Please design the floor and side walls of a cart's hull, open at the top. Datum: the middle of its underside, with x to the cart's left and y to its rear.

- Flat end walls close it; their inner faces are at y = ±310.
- Four axle housings with 74 mm spigots pass through the sides at y = ±235, 70 up, each with four M8 bolts on a 100 circle. Plates of 5 mm, welded inside the walls, locate them.
- Two M8 tensioner bolts a side, at y = ±24, slide from 57 to 101 up.
- The tyres' inner faces stand 200 from the centre line and reach 245 up.
- A flat deck lies 301 up, on a foam seal squeezed to 2. Its M6 bolts are at x = ±203, y = 0 and ±230.
- A battery 190 wide lies on the floor. Its stop has two M6 screws, at x = ±78, y = 222.
- A sensor bar hangs under the floor on four M6 screws, at x = ±168, y = -284 and -265.
- A chain guard inside each wall has two M5 screws, at y = ±55, 127 up.
- Three M16 panel sockets carry leads out: one in the floor at x = 50, y = -262, and one in each wall 275 up, at y = 130 on the left and y = -130 on the right.

The loaded cart weighs 214 kg, and turning drags each tyre sideways with about 0.4 kN. Expect dew inside. We need 30 a year.

The tub has to be a stiff carrier and a dry box. One folded sheet gives floor, both walls and the deck's seat without a seam along the bottom. I choose 2 mm S355: it welds well to the 5 mm plates, which take the concentrated axle loads.

The walls stand 190 from the centre line, which leaves 10 to the tyres. At the top a lip turns 24 outward, above the tyres, so the deck's bolts sit outside the walls and leave the opening free. The press brake folds the lips first, then the walls.

The inner plates do the locating, so the tub's own holes are loose: 76 for the 74 spigots and 10 for the M8 bolts. The tensioner slots are 10 wide with 44 of travel. The lips have 8.7 holes for pressed-in M6 nuts. Two 8 mm drains let condensate out.

The model, in CadQuery:

```python
"""Hull tub.

The origin is the middle of the underside. Heights in the side walls' hole patterns count from the ground, HULL_Z below it.
"""

import math
import cadquery as cq

TYRE_D = 350
AXLE_Z = TYRE_D / 2
PITCH = 12.7
AXLE_TEETH = 20
AXLE_LINKS = 94
WHEELBASE = (AXLE_LINKS - AXLE_TEETH) / 2 * PITCH
AXLE_Y = WHEELBASE / 2
SHEET = 2
HULL_X, HULL_Y, HULL_Z, HULL_H, HULL_LIP = 190, 312, 105, 299, 24
PORT_HOLE = 16.2
SIDE_PORT = (130, 380)
FLOOR_PORT = (50, -262)
DRAIN_D, DRAINS = 8, [(-160, 0), (160, 0)]  # for condensate; a chain tensioner's foot stands over each and keeps splash out
CLEAR = {3: 3.4, 4: 4.5, 5: 5.5, 6: 6.6, 8: 9, 10: 11}
CLINCH = {4: (5.4, 7.9, 2), 5: (6.4, 8.7, 2), 6: (8.7, 11, 4), 8: (10.5, 12.7, 5.5)}  # hole, body, height
SPIGOT_HOLE = 74
HOUSING_CIRCLE = 100
TENSIONER_LIFT = 44
TENSIONER_BOLT_Z = 162
TENSIONER_BOLTS = [(-24, TENSIONER_BOLT_Z), (24, TENSIONER_BOLT_Z)]
GUARD_SCREWS = [(-55, 232), (55, 232)]
STOP_SCREWS = [(-78, 222), (78, 222)]
BAR_SCREWS = [(x, y) for x in (-168, 168) for y in (-284, -265)]
SIDE_BOLTS = [(x, y) for x in (-203, 203) for y in (-230, 0, 230)]


def circle_of(d, count=4, start=45):
    return [(d / 2 * math.cos(a), d / 2 * math.sin(a)) for a in (math.radians(start + 360 * k / count) for k in range(count))]


def moved(spots, dx=0, dy=0):
    return [(x + dx, y + dy) for x, y in spots]


HOUSING_BOLTS = [spot for y in (-AXLE_Y, AXLE_Y) for spot in moved(circle_of(HOUSING_CIRCLE), y, AXLE_Z)]
AXLES = [(-AXLE_Y, AXLE_Z), (AXLE_Y, AXLE_Z)]
TENSIONER_SLOTS = moved(TENSIONER_BOLTS, 0, TENSIONER_LIFT / 2)

x, y = HULL_X - 2 * SHEET, HULL_Y - SHEET
tub = (
    cq.Workplane("XZ")
    .lineTo(x, 0)
    .tangentArcPoint((HULL_X, 2 * SHEET), relative=False)
    .lineTo(HULL_X, HULL_H - 2 * SHEET)
    .tangentArcPoint((HULL_X + SHEET, HULL_H - SHEET), relative=False)
    .lineTo(HULL_X + HULL_LIP, HULL_H - SHEET)  # its ends butt on the end walls
    .lineTo(HULL_X + HULL_LIP, HULL_H)
    .lineTo(HULL_X + SHEET, HULL_H)
    .tangentArcPoint((HULL_X - SHEET, HULL_H - 2 * SHEET), relative=False)
    .lineTo(HULL_X - SHEET, 2 * SHEET)
    .tangentArcPoint((x, SHEET), relative=False)
    .lineTo(0, SHEET)
    .close()
    .extrude(y, both=True)
    .mirror("YZ", union=True)
)

for side in (1, -1):
    inside = cq.Plane(origin=(side * (HULL_X - SHEET), 0, -HULL_Z), xDir=(0, side, 0), normal=(side, 0, 0))
    tub = (
        tub.copyWorkplane(cq.Workplane(inside))
        .pushPoints(AXLES).circle((SPIGOT_HOLE + 2) / 2)
        .pushPoints(HOUSING_BOLTS).circle((CLEAR[8] + 1) / 2)
        .pushPoints(TENSIONER_SLOTS).slot2D(TENSIONER_LIFT + CLEAR[8] + 1, CLEAR[8] + 1, 90)
        .pushPoints(GUARD_SCREWS).circle(CLEAR[5] / 2)
        .pushPoints([SIDE_PORT]).circle(PORT_HOLE / 2)
        .cutBlind(SHEET)
    )

tub = (
    tub.copyWorkplane(cq.Workplane("XY", origin=(0, 0, HULL_H)))
    .pushPoints(SIDE_BOLTS).circle(CLINCH[6][0] / 2)
    .cutBlind(-SHEET)
)
tub = (
    tub.copyWorkplane(cq.Workplane("XY"))
    .pushPoints(BAR_SCREWS + STOP_SCREWS).circle(CLINCH[6][0] / 2)
    .pushPoints([FLOOR_PORT]).circle(PORT_HOLE / 2)
    .pushPoints(DRAINS).circle(DRAIN_D / 2)
    .cutBlind(SHEET)
)

result = tub
```
